In a flat motor the magnets run outside the stator, and this hub ties them to the central shaft. Datum: the motor's mounting face, z along the axis.
- Magnet ring: steel, 75 mm bore, 78 outside, upper edge at z = 24.5; the magnets inside it end at z = 22.5.
- Shaft end: 5.02 mm, z = 29.4 to 34.7, with a flat 2 mm from the axis. A 2 mm cross pin at z = 32.2 lies parallel to the flat.
- Encoder magnet: 6 x 2.5 mm, on the axis, its foot at z = 34.9.
- Keep clear of the stator (71 mm across, windings to z = 25), a fixed boss (17 mm, to z = 28.8), the housing (80 mm bore, a shelf of 58 mm bore from z = 33) and a circuit board at z = 39.6.
- 2.9 N m peak, 480 rpm, often reversing; low inertia matters.
- 40 a year.

The hub must reach over the windings and a fixed boss with little height, so it is a 2 mm disc with a dome in the middle. The disc's underside is at z = 26.3, 1.3 mm over the windings. The dome clears the boss by 1 mm all round and 0.6 above.

A low spigot, 74.96 mm across, centres the magnet ring, which stops against a 78 mm shoulder. The spigot and the bore's pilot hole are cut in one chucking, so the magnets run true to the shaft.

Torque reverses often, and a press fit alone on 5 mm could creep. The bore is therefore broached with a flat, which also brings the cross holes into line for the pin. 7075 holds up at this small bore.

Six windows between spokes 6 mm wide take mass out of the disc and lower the inertia. On top, a 6.1 mm seat, 2 mm deep, centres the encoder magnet and leaves it 0.5 mm proud.

CAD program (FreeCAD, mm):

```python
"""Rotor hub."""

import math

import FreeCAD as App
import Part
from FreeCAD import Vector

LEAD_IN = 0.3
GLUE = 0.04
RETAIN = 0.02
STATOR_OD = 71
STACK_Z = 10.5
STACK = 12
ROTOR_ID, ROTOR_OD, ROTOR_TOP = 75, 78, 24.5
DISC_Z, DISC_T, DOME_Z, HUB_TOP = 26.3, 2, 29.4, 36.9
SPOKES, SPOKE_W, WINDOW_R, WINDOW_CORNER = 6, 6, (14, 34), 3.5
SHAFT_END_D = 5
CROSS_PIN_Z = 32.2
SMALL_PIN = 2
SHAFT_FLAT, HUB_PILOT = 2, 4  # a flat clocks the hub on the shaft, so that their cross holes meet
MAGNET, MAGNET_Z = (6, 2.5), 34.9  # magnetised across its diameter, 1 mm under the encoder chip
BOSS_D = 17


def broken(profile):
    """A lathe profile of (diameter, z) or (diameter, z, chamfer) as plain points on the XZ plane."""
    plain, out = [Vector(p[0] / 2, 0, p[1]) for p in profile], []
    for k, p in enumerate(profile):
        sides = (plain[k - 1], plain[(k + 1) % len(plain)]) if len(p) > 2 else ()
        out += [plain[k] + (q - plain[k]).normalize() * p[2] for q in sides] or [plain[k]]
    return out


def half_section(profile):
    points = broken(profile)
    return Part.Face(Part.makePolygon(points + points[:1]))


HUB_FOOT = STACK_Z + STACK + 0.2
HUB_OUTSIDE = [(ROTOR_ID - GLUE, HUB_FOOT, LEAD_IN), (ROTOR_ID - GLUE, ROTOR_TOP), (ROTOR_OD, ROTOR_TOP), (ROTOR_OD, DISC_Z + DISC_T, 0.5), (BOSS_D + 6, DISC_Z + DISC_T),
               (BOSS_D + 6, DOME_Z + 1.4, 0.5), (2 * MAGNET[0], DOME_Z + 1.4), (2 * MAGNET[0], HUB_TOP, LEAD_IN)]
HUB_INSIDE = [(STATOR_OD + 0.5, HUB_FOOT), (STATOR_OD + 0.5, DISC_Z), (BOSS_D + 2, DISC_Z), (BOSS_D + 2, DOME_Z), (HUB_PILOT, DOME_Z, (SHAFT_END_D - HUB_PILOT) / 2 + LEAD_IN), (HUB_PILOT, MAGNET_Z)]
MAGNET_SEAT = [(MAGNET[0] + 0.1, HUB_TOP, LEAD_IN), (MAGNET[0] + 0.1, MAGNET_Z)]


def spoke_windows():
    windows = Part.makeCylinder(WINDOW_R[1], HUB_TOP).cut(Part.makeCylinder(WINDOW_R[0], HUB_TOP))
    spoke = Part.makeBox(2 * WINDOW_R[1], SPOKE_W, HUB_TOP, Vector(0, -SPOKE_W / 2, 0))
    for k in range(SPOKES):
        windows = windows.cut(spoke.rotated(Vector(0, 0, 0), Vector(0, 0, 1), k * 360 / SPOKES))
    return [w.makeFillet(WINDOW_CORNER, [e for e in w.Edges if e.BoundBox.ZLength > HUB_TOP / 2])
            for w in windows.Solids]


def hub_bore():
    r, y = SHAFT_END_D / 2, SHAFT_FLAT + RETAIN
    x = math.sqrt(r ** 2 - y ** 2)
    left, right = Vector(-x, y, 0), Vector(x, y, 0)
    arc = Part.Arc(left, Vector(0, -r, 0), right).toShape()
    flat = Part.LineSegment(right, left).toShape()
    return Part.Face(Part.Wire([arc, flat])).extrude(Vector(0, 0, HUB_TOP))


hub = half_section(HUB_OUTSIDE + MAGNET_SEAT + HUB_INSIDE[::-1]).revolve(Vector(0, 0, 0), Vector(0, 0, 1), 360)
for window in spoke_windows():
    hub = hub.cut(window)
hub = hub.cut(hub_bore())
hub = hub.cut(Part.makeCylinder(SMALL_PIN / 2, BOSS_D, Vector(-BOSS_D / 2, 0, CROSS_PIN_Z), Vector(1, 0, 0)))

result = hub
Part.show(result)
```
